House a camera for 50 m of seawater (5 bar). From the case's front face at 0, a glass disc 28.8 x 8 mm lies just behind a bezel, which has six M3 screws on a 38 mm circle and a 23 mm opening. The lens nose, 21 mm across, begins at 9; from 29 to 120 the camera is 36 mm across.

A tail plug carries the camera and closes the rear, its shoulder at 146. Its spigot is 42 mm across for the first 7 mm, then tapers to 40 mm and has an O-ring of 2 mm cord 12.5 mm in. Three M3 threads lie 5 mm in. It must be pushed in without turning, and its O-ring mustn't be cut. A clamp of 50 mm bore and 15 mm width grips the case round 124. Build 20 a year.

Pressure hardly matters here: at the 5 mm wall behind the seal it gives 0.5 × 25 / 5 = 2.5 MPa. Corrosion and sealing decide, so the case is 316, bored from both ends of 50 mm bright bar, which fits the clamp as it comes.

The glass rests on a ledge from 23 to 29 mm. The sea presses it there with 0.5 × 651 mm² = 326 N, 1.4 MPa, and an O-ring in a groove round its edge seals it, so the bezel only keeps it from falling out. Behind the ledge 6 mm of metal is left, so the bezel's M3 threads stay blind and can't leak.

At the rear the bore is 42 mm at the mouth and narrows by a cone to 40 mm. The tail's O-ring thus passes the three screw holes without touching them, and is squeezed only beyond. Those holes are countersunk, so the heads lie below the surface.

The model, in FreeCAD:

```python
"""Camera case. z runs back from the bezel's front, so the case's own front face is at z = 6."""

import math
import FreeCAD as App
import Part
from FreeCAD import Vector

Z = Vector(0, 0, 1)
LEAD = 0.5                      # lead-in chamfer
SUNK = 0.2                      # countersunk heads lie this far under the face
PITCH = {3: 0.5, 4: 0.7, 5: 0.8, 6: 1, 8: 1.25}
CLEAR = {3: 3.4, 4: 4.5, 5: 5.5, 6: 6.6, 8: 9}
GROOVE_W = 2.7
GROOVE_H = 1.6
SPIGOT_SCREW = 5
SPIGOT_STEP = 1
SPIGOT_CONE = (7.5, 10.25)
PANE_PLAY, PANE_SEAL_IN = 0.2, 3.5              # a window rests on a shoulder, with an O-ring round its edge
CAMERA_D = 50
CAMERA_BORE = 42
CAMERA_JOINT_Z = 152
BEZEL_T = 6
BEZEL_PCD = 38
APERTURE = 23
CAMERA_PANE = (29, 8)


def polar(r, angle, z=0):
    return Vector(r * math.cos(math.radians(angle)), r * math.sin(math.radians(angle)), z)


def around(count, start=0):
    return [start + 360 * k / count for k in range(count)]


def turned(corners):
    """A round piece from its half section (r, z). A third number chamfers that corner."""
    points = []
    for i, (r, z, *size) in enumerate(corners):
        corner = Vector(r, 0, z)
        if size:
            for other in (corners[i - 1], corners[(i + 1) % len(corners)]):
                way = Vector(other[0], 0, other[1]) - corner
                points.append(corner + way * (size[0] / way.Length))
        else:
            points.append(corner)
    return Part.Face(Part.makePolygon(points + [points[0]])).revolve(Vector(0, 0, 0), Z, 360)


def groove(r, z, depth=GROOVE_H, width=GROOVE_W):
    """The corners of a ring groove in a face of radius r, in rising z; a negative depth goes outward."""
    return [(r, z - width / 2), (r - depth, z - width / 2), (r - depth, z + width / 2), (r, z + width / 2)]


def mouth(d, z, way):
    """The corners of the bore for the tail's spigot, from its mouth at z to the start of its seal land."""
    return [(d / 2, z, LEAD), (d / 2, z + way * SPIGOT_CONE[0]), (d / 2 - SPIGOT_STEP, z + way * SPIGOT_CONE[1])]


def point_of(d):
    """The height of a 118 degree drill point."""
    return d / 2 / math.tan(math.radians(59))


def bore(at, along, side):
    """The cutter for a hole with this side (r, depth), from at and along."""
    cutter = turned([(0, side[0][1]), *side])
    cutter.Placement = App.Placement(at, App.Rotation(Z, along))
    return cutter


def sunk(at, along, m, depth):
    """Clearance and countersink for an ISO 10642 screw."""
    r, sink = CLEAR[m] / 2, round(2.24 * m + 2 * SUNK, 2)
    end = depth + LEAD
    return bore(at, along, [(sink / 2 + LEAD, -LEAD), (r, sink / 2 - r), (r, end), (0, end)])


def tapped(at, along, m, length):
    """A blind thread of that length."""
    d = round((m - PITCH[m]) * 20) / 20
    depth = length + 2.5 * PITCH[m]
    return bore(at, along, [(m / 2, -LEAD), (m / 2, length), (d / 2, length), (d / 2, depth), (0, depth + point_of(d))])


def radial(r, z, count, start=0):
    """Places and inward directions round a cylinder."""
    return [(polar(r, a, z), polar(-1, a)) for a in around(count, start)]


def pane_groove(pane, seat_z):
    """The corners of the O-ring's groove round a window, in falling z."""
    return groove(pane[0] / 2, seat_z - PANE_SEAL_IN, PANE_PLAY / 2 - GROOVE_H)[::-1]


CAMERA_SEAT_Z = BEZEL_T + CAMERA_PANE[1] + PANE_PLAY
CAMERA_SCREW_Z = CAMERA_JOINT_Z - SPIGOT_SCREW


def camera_case_holes():
    return [tapped(polar(BEZEL_PCD / 2, a, BEZEL_T), Z, 3, 7.5) for a in around(6)] + [sunk(at, way, 3, (CAMERA_D - CAMERA_BORE) / 2) for at, way in radial(CAMERA_D / 2, CAMERA_SCREW_Z, 3, 30)]


pane, wall_z = CAMERA_PANE[0] / 2, CAMERA_SEAT_Z + 6
piece = turned([(pane, BEZEL_T, 0.3), (CAMERA_D / 2, BEZEL_T, 1), (CAMERA_D / 2, CAMERA_JOINT_Z, 0.3), *mouth(CAMERA_BORE, CAMERA_JOINT_Z, -1), (CAMERA_BORE / 2 - SPIGOT_STEP, wall_z),
                (APERTURE / 2, wall_z), (APERTURE / 2, CAMERA_SEAT_Z), (pane, CAMERA_SEAT_Z), *pane_groove(CAMERA_PANE, CAMERA_SEAT_Z)])

result = piece.cut(camera_case_holes())
Part.show(result)
```
